Folding stays hold up the flap of a wiring duct. Each stay pivots at both ends on a small bracket, one on the duct's floor and one inside the flap. There are two stays, so 2,400 brackets a year; one pattern for all, please.

Measure from the seating face. The pivot axis is 26 mm up and parallel to the seat. Beside the bracket, the link turns on a rivet whose 4 mm tail is closed behind it. Two M5 studs rise from the seat, 18 apart along the link's plane, 9 to each side of the pivot, and 14 from the bracket's outer face, towards the cell's middle, with nuts 11.8 across.

When the flap shuts, its bracket passes over the edge of a fixed lip. That edge then lies 22.5 up from the seat and 18 to one side of the pivot. Keep 4 mm clear. The stay pulls with up to 30 N. Indoor use.

The pull is small; the lip decides the shape. The two studs and their nuts want a foot 36 wide. An upright of that width would reach 18 mm to each side of the pivot, exactly where the lip's edge is.

So the upright tapers at 60 degrees and ends in a nose of 8 mm radius. At 22.5 up it is only 12 mm to each side, which leaves 5.2 mm measured square to its edge. Up to 12 mm above the seat it keeps its full width, so that the blank lies properly on the brake's die.

It is an angle in 2 mm galvanised sheet, lasered, folded once and tumbled. The foot is 24 long, enough for the nuts. The pivot hole is 4.2 for the rivet's tail, with about 6 mm of metal round it. Being symmetrical about the pivot, one pattern serves floor and flap, left and right.

The part in build123d (millimetres):

```python
"""Stay bracket."""

from itertools import pairwise
from build123d import *

T = 2
BEND_R = 2
M5_HOLE = 5.5
SIDES = (-1, 1)
RIGHT = (1, 0, 0)
UP = (0, 0, 1)
BRACKET_W, BRACKET_FOOT, BRACKET_H, BRACKET_R, BRACKET_HOLE_X, BRACKET_PITCH = 36, 24, 26, 8, 14, 18
BRACKET_ROOT, BRACKET_TAPER = 12, 60  # the upright narrows, to pass over the fixed lip as the flap shuts
TAIL_PLAY = 0.2
PIVOT_TAIL = 4


class Folded(BaseSketchObject):
    """Section of a folded sheet, t thick with inside radius r: the metal lies left of the path."""

    def __init__(self, *path, t=T, r=BEND_R):
        near = [Vector(p) for p in path]
        lefts = [Vector(UP).cross(b - a).normalized() for a, b in pairwise(near)]
        turns = list(zip(lefts[:1] + lefts, lefts + lefts[-1:]))
        far = [p + (a + b) * t / (1 + a.dot(b)) for p, (a, b) in zip(near, turns)]
        radii = [r + t if a.cross(b).Z > 0 else r for a, b in turns[1:-1]]
        face = Face(Wire.make_polygon(near + far[::-1]))
        for corner, radius in zip(near[1:-1] + far[1:-1], radii + [2 * r + t - other for other in radii]):
            face = face.fillet_2d(radius, [face.vertices().sort_by_distance(corner)[0]])
        super().__init__(face)


def facing(axis, points):
    return [Plane(p, z_dir=axis).location for p in points]


def holes(d, axis, points):
    """Round holes through the one wall that each point lies on."""
    with Locations(*facing(axis, points)):
        Cylinder(d / 2, 4 * T, mode=Mode.SUBTRACT)


with BuildPart() as bracket:
    with BuildSketch(Plane.XZ):
        Folded((0, BRACKET_ROOT), (0, 0), (BRACKET_FOOT, 0))
    extrude(amount=BRACKET_W / 2, both=True)
    with BuildSketch(Plane.YZ) as upright, Locations((0, BRACKET_ROOT)):
        Trapezoid(BRACKET_W, BRACKET_H + BRACKET_R - BRACKET_ROOT, BRACKET_TAPER, align=(Align.CENTER, Align.MIN))
        fillet(upright.vertices().group_by(Axis.Y)[-1], BRACKET_R)
    extrude(amount=T)
    holes(PIVOT_TAIL + TAIL_PLAY, RIGHT, [(0, 0, BRACKET_H)])
    holes(M5_HOLE, UP, [(BRACKET_HOLE_X, s * BRACKET_PITCH / 2) for s in SIDES])

result = bracket.part
```
